This cover closes the satellite and compass housing of a training drone, high up on a mast, in full sun and the propellers' wind. z is measured as in the base, whose seam is at z = 6.

- Base: 54 mm across at the seam. Three lugs stand 1.2 mm above it, with an outside radius of 25.3 mm at their foot. The halves are glued.
- The antenna, 25 x 25 mm, lies face up with its top at z = 9.2. Nothing metallic may cover it.
- A 3.5 mm cable leaves at the seam through a nose on the base, 8 mm wide, which stands 1.5 mm out from the rim. The lid has to cover it and help to hold it.
- A round label on top must not peel at its edge.
- 1,000 a year, no visible screws.

The antenna looks through this part, so it is plastic, and ASA because of the sun. It is a single moulding that parts at the seam and needs no slides.

The shape is a low dome, 54 mm across, with its flat crown at z = 15. Walls are 1.5 mm at the seam and at the crown's edge, about 1.4 mm on the shoulder between them, and 1.2 mm under the label. This leaves more than 4 mm of air above the antenna's middle. At the seam the inside radius is 25.5 mm, so the base's lugs centre it with 0.2 mm to spare.

Over the cable's exit the dome grows a small hood, 8 mm wide like the base's nose. Its front leans back by 5 degrees so that it leaves the mould. The groove beneath is cut for 3.3 mm, and with the base it pinches the 3.5 mm jacket.

The label lies in a recess, 26 mm across and 0.3 mm deep, which protects its edge. Two shallow scallops, 0.4 mm deep, flank the hood; the wall under them is about 1 mm at its thinnest.

The part in CadQuery (millimetres):

```python
"""Puck lid."""

from math import cos, radians, sin, tan
import cadquery as cq

DRAFT = 1
PUCK_D = 54
PUCK_H = 15
PUCK_SPLIT = 6
PUCK_CROWN_D = 28
PUCK_WALL = 1.5
PUCK_NOSE_D, PUCK_NOSE_OUT, PUCK_HOOD_H, PUCK_SCALLOP = 8, 1.5, 6, (32.5, 42, 16, 0.4)
GPS_CABLE_D = 3.5
PUCK_CABLE_GRIP = GPS_CABLE_D - 0.2  # the two shells pinch the jacket


def polar(r, angle):
    return r * cos(radians(angle)), r * sin(radians(angle))


def dome(inset, foot_z, crown_d, crown_z):
    """A shell of the puck, from the seam to its flat."""
    r, top = PUCK_D / 2 - inset, crown_z - inset
    return (
        cq.Workplane("XZ")
        .moveTo(r, foot_z)
        .lineTo(0, foot_z)
        .lineTo(0, top)
        .lineTo(crown_d / 2, top)
        .spline([(r, foot_z)], tangents=[(1, -0.12), (0.06, -1)], includeCurrent=True)
        .close()
        .revolve(360, (0, 0, 0), (0, 1, 0))
    )


def puck_nose(d):
    return (
        cq.Workplane("XZ", origin=(0, -PUCK_D / 2 - PUCK_NOSE_OUT, PUCK_SPLIT))
        .circle(d / 2)
        .extrude(-9)
    )


def puck_hood(inset):
    """The arch over the cable, which leans back into the lid."""
    front = inset - PUCK_D / 2 - PUCK_NOSE_OUT
    back = front + PUCK_D / 4
    lean = PUCK_H * tan(radians(5 * DRAFT))
    side = (
        cq.Workplane("YZ")
        .polyline([
            (front, PUCK_SPLIT),
            (back, PUCK_SPLIT),
            (back, PUCK_SPLIT + PUCK_H),
            (front + lean, PUCK_SPLIT + PUCK_H),
        ])
        .close()
        .extrude(PUCK_NOSE_D, both=True)
    )
    return (
        cq.Workplane("XZ", origin=(0, front, PUCK_SPLIT))
        .ellipse(PUCK_NOSE_D / 2 - inset, PUCK_HOOD_H - inset, rotation_angle=180)
        .extrude(-PUCK_D / 4)
        .intersect(side)
    )


def make_puck_lid():
    at, angle, r, deep = PUCK_SCALLOP
    scallops = (
        cq.Workplane("XY")
        .workplane(offset=PUCK_SPLIT + 1)
        .pushPoints([polar(at, 270 - angle), polar(at, 270 + angle)])
        .circle(r)
        .extrude(PUCK_H, taper=-2 * DRAFT)
        .cut(dome(deep, PUCK_SPLIT, PUCK_CROWN_D, PUCK_H))
    )
    # seat of the label
    seat = cq.Workplane("XY", origin=(0, 0, PUCK_H)).circle(PUCK_CROWN_D / 2 - 1).extrude(-0.3)
    return (
        dome(0, PUCK_SPLIT, PUCK_CROWN_D, PUCK_H)
        .cut(scallops)
        .cut(seat)
        .union(puck_hood(0))
        .cut(dome(PUCK_WALL, PUCK_SPLIT, PUCK_CROWN_D, PUCK_H))
        .cut(puck_hood(PUCK_WALL))
        .cut(puck_nose(PUCK_CABLE_GRIP))
    )


result = make_puck_lid()
```
